On a palletizing robot's wrist, a small terminal box for the gripper's signals needs a place to stand.

Datum: the wrist's pivot; x ahead, y up, z to the robot's right. The wrist offers a vertical face at z = 76, looking left, with two M6 threads at x = 212 and 238, y = 108. The terminal box has a 64 × 104 mm foot with two M4 holes 92 apart on its long centreline. It should stand upright, left of that face, with its long side across the robot. Below is the wrist motor, centred at x = 220, z = 0; its cover ends at y = 62 and gets warm.

With its cable holder the box weighs 0.52 kg. The wrist sees up to 20 m/s² besides gravity. Splashing water is normal. Quantity: 1,500 a year.

An angle with one bend does it: a short upright on the wrist's face and a shelf reaching left across the motor. It is lasered and folded from S235 and powder-coated.

The shelf's underside is at y = 76, so 14 mm of air stays above the motor's cover. The shelf is 100 mm wide and reaches to z = −110, which carries the whole foot of the box.

The sheet is 4 mm thick so that the two M4 holes can be tapped in it; nuts underneath would be out of reach above the motor. Strength is no concern: box and shelf, about 1.1 kg at 30 m/s², bend the root with 3.5 N m, or 13 MPa.

The upright ends 14 mm above the screws and has two 6.6 mm holes. The shelf does cover the motor, so those two screws come out before the motor's cover is lifted.

CAD program (build123d, mm):

```python
"""Dress bracket."""

import math
from collections import namedtuple
from build123d import *

STOCK = 4  # machining stock on cast faces
LEAD_IN = 1
PITCH = {3: 0.5, 4: 0.7, 5: 0.8, 6: 1, 8: 1.25, 10: 1.5, 12: 1.75, 16: 2, 20: 1.5, 24: 3, 32: 1.5, 13.16: 1.337, 20.955: 1.814}
TAP_DRILL = {3: 2.5, 4: 3.3, 5: 4.2, 6: 5, 8: 6.8, 10: 8.5, 12: 10.2, 16: 14, 20: 18.5, 32: 30.5, 13.16: 11.8, 20.955: 19}
CLEAR = {3: 3.4, 4: 4.5, 5: 5.5, 6: 6.6, 8: 9, 10: 11, 12: 13.5, 16: 17.5, 24: 28}
SHEET, BEND = 4, 4  # thick enough for an M4 thread
HORN_PLATE = (76, 112)
BRACKET_SCREWS, BRACKET_SHELF, BRACKET_SPAN, BRACKET_REACH = ((212, 108), (238, 108)), 76, (196, 296), -110
CUT = Mode.SUBTRACT
SIDE = Rot(90, 0, 0)
UPRIGHT = Rot(-90, 0, 0)  # from a link's plane to z up


def outline(points):
    """A closed wire through (x, y), or (x, y, radius) where the corner is round."""
    ends = []
    for before, point, after in zip([points[-1], *points], points, [*points[1:], points[0]]):
        at = Vector(*point[:2])
        if len(point) == 2:
            ends.append((at, None, at))
            continue
        u, v = (Vector(*before[:2]) - at).normalized(), (Vector(*after[:2]) - at).normalized()
        half = math.acos(u.dot(v)) / 2
        run = point[2] / math.tan(half)
        ends.append((at + u * run, at + (u + v).normalized() * (point[2] / math.sin(half) - point[2]), at + v * run))
    edges = []
    for (start, middle, end), following in zip(ends, [*ends[1:], ends[0]]):
        edges += [Edge.make_three_point_arc(start, middle, end)] if middle is not None else []
        edges.append(Edge.make_line(end, following[0]))
    return Wire(edges)


def belt(wheels, grow=0):
    """A closed wire laid anticlockwise round wheels (x, y, radius); a negative radius is a hollow corner."""
    if len(wheels) == 1:
        return Wire([Edge.make_circle(wheels[0][2] + grow, Plane((*wheels[0][:2], 0)))])
    pairs = list(zip(wheels, [*wheels[1:], wheels[0]]))
    normals = [math.atan2(b[1] - a[1], b[0] - a[0]) - math.acos((a[2] - b[2]) / math.dist(a[:2], b[:2])) for a, b in pairs]
    rim = lambda wheel, turn: Vector(wheel[0] + (wheel[2] + grow) * math.cos(turn), wheel[1] + (wheel[2] + grow) * math.sin(turn))
    edges = []
    for (a, b), come, go in zip(pairs, [normals[-1], *normals], normals):
        wrap = (go - come) % math.tau if a[2] > 0 else -((come - go) % math.tau)
        edges += [Edge.make_three_point_arc(rim(a, come), rim(a, come + wrap / 2), rim(a, go)), Edge.make_line(rim(a, go), rim(b, go))]
    return Wire(edges)


def slot(x, y, length, height):
    return [(x - (length - height) / 2, y, height / 2), (x + (length - height) / 2, y, height / 2)]


def stack(*layers, edge=0, ends=(-1,)):
    """A solid through (z, wire) layers, with the edges of its first (0) or last (-1) layer rounded."""
    solid = Solid.make_loft([Pos(0, 0, z) * wire for z, wire in layers], ruled=True)
    if not edge:
        return solid
    return solid.fillet(edge, [e for e in solid.edges() if any(abs((e @ 0).Z - layers[k][0]) + abs((e @ 1).Z - layers[k][0]) < 1e-4 for k in ends)])


def profile(points):
    """Half of a turned section, from (radius, z) points."""
    return Face(SIDE * outline(points))


def turned(points):
    return Solid.revolve(profile(points), 360, Axis.Z)


def drum(diameter, z0, z1, at=(0, 0)):
    return Solid.make_cylinder(diameter / 2, abs(z1 - z0), Plane((*at, min(z0, z1))))


def block(x0, x1, y0, y1, z0, z1):
    return Solid.make_box(abs(x1 - x0), abs(y1 - y0), abs(z1 - z0), Plane((min(x0, x1), min(y0, y1), min(z0, z1))))


Facing = namedtuple("Facing", "on d bore")  # a round land, with the cast opening in its middle
Seat = namedtuple("Seat", "on d depth start", defaults=(0,))  # a bore with a lead-in, from start to depth below the face
Groove = namedtuple("Groove", "on d start width")  # behind a bore's wall: a circlip's groove, or a land on the far side
Land = namedtuple("Land", "on width height")  # a flat that the side of a mill cuts, across its x
Window = namedtuple("Window", "on length height depth")  # a slot with round ends and a lead-in
Holes = namedtuple("Holes", "on spots d depth kind", defaults=("drill",))  # kind: drill, flat, tap or ream


def pilot_depth(holes):
    return holes.depth + (math.ceil(3 * PITCH[holes.d]) if holes.kind == "tap" else 2 * (holes.kind == "ream"))


def removed(feature):
    """The metal that a feature takes away."""
    if isinstance(feature, Facing):
        return [feature.on * drum(feature.d, 0, STOCK + 1)]
    if isinstance(feature, Groove):
        return [feature.on * drum(feature.d, -feature.start, -feature.start - feature.width)]
    if isinstance(feature, Land):
        return [feature.on * block(-feature.width / 2, feature.width / 2, -feature.height / 2, feature.height / 2, 0, STOCK + 2)]
    if isinstance(feature, Window):
        rim = slot(0, 0, feature.length, feature.height)
        return [feature.on * stack(*[(z, belt(rim, grow)) for z, grow in ((-feature.depth, 0), (-LEAD_IN, 0), (0.5, LEAD_IN + 0.5))])]
    r = feature.d / 2
    if isinstance(feature, Seat):
        top = -feature.start
        return [feature.on * turned([(0, -feature.depth), (r, -feature.depth), (r, top - LEAD_IN), (r + LEAD_IN, top), (r + LEAD_IN, top + 0.01), (0, top + 0.01)])]
    above = 8 if feature.kind == "flat" else 1.5
    core = TAP_DRILL[feature.d] / 2 if feature.kind == "tap" else r
    deep = pilot_depth(feature)
    tip = [(0, -deep - 0.6 * core * (feature.kind != "flat")), (core, -deep)]
    step = [(core, -feature.depth), (r, -feature.depth)] if core != r else []
    hole = turned([*tip, *step, (r, above), (0, above)])
    return [feature.on * Pos(*spot) * hole for spot in feature.spots]


def machine(features):
    for feature in features:
        add(removed(feature), mode=CUT)


def folded(points, length):
    """Sheet bent along a line of right-angled corners, which is its left face; it is raised along z."""
    points = [Vector(*p) for p in points]
    ways = [(b - a).normalized() for a, b in zip(points, points[1:])]
    rights = [Vector(w.Y, -w.X) * SHEET for w in ways]
    left, right = [tuple(points[0])[:2]], [tuple(points[0] + rights[0])[:2]]
    for k, p in enumerate(points[1:-1]):
        to_left = ways[k].cross(ways[k + 1]).Z > 0
        left.append((p.X, p.Y, BEND if to_left else BEND + SHEET))
        right.append((*tuple(p + rights[k] + rights[k + 1])[:2], BEND + SHEET if to_left else BEND))
    extrude(Face(outline([*left, tuple(points[-1])[:2], tuple(points[-1] + rights[-1])[:2], *reversed(right)])), amount=length, dir=(0, 0, 1))


TERMINAL_AT, TERMINAL_HOLES = (254, -54), 92  # x and z on the shelf
AT_SHELF = Pos(TERMINAL_AT[0], BRACKET_SHELF + SHEET, TERMINAL_AT[1]) * UPRIGHT
SHELF_TAPS = Holes(AT_SHELF, [(0, -TERMINAL_HOLES / 2), (0, TERMINAL_HOLES / 2)], 4, SHEET + 2, "tap")
BRACKET_TOP = BRACKET_SCREWS[0][1] + 14

face = HORN_PLATE[0] - SHEET
with BuildPart() as angle:
    folded([(-face, BRACKET_TOP), (-face, BRACKET_SHELF + SHEET), (-BRACKET_REACH, BRACKET_SHELF + SHEET)], BRACKET_SPAN[1] - BRACKET_SPAN[0])
with BuildPart() as bracket:
    add(Pos(BRACKET_SPAN[0], 0, 0) * Rot(0, 90, 0) * angle.part)
    add([drum(CLEAR[6], face - 1, face + 5, spot) for spot in BRACKET_SCREWS], mode=CUT)
    machine([SHELF_TAPS])

result = bracket.part
```
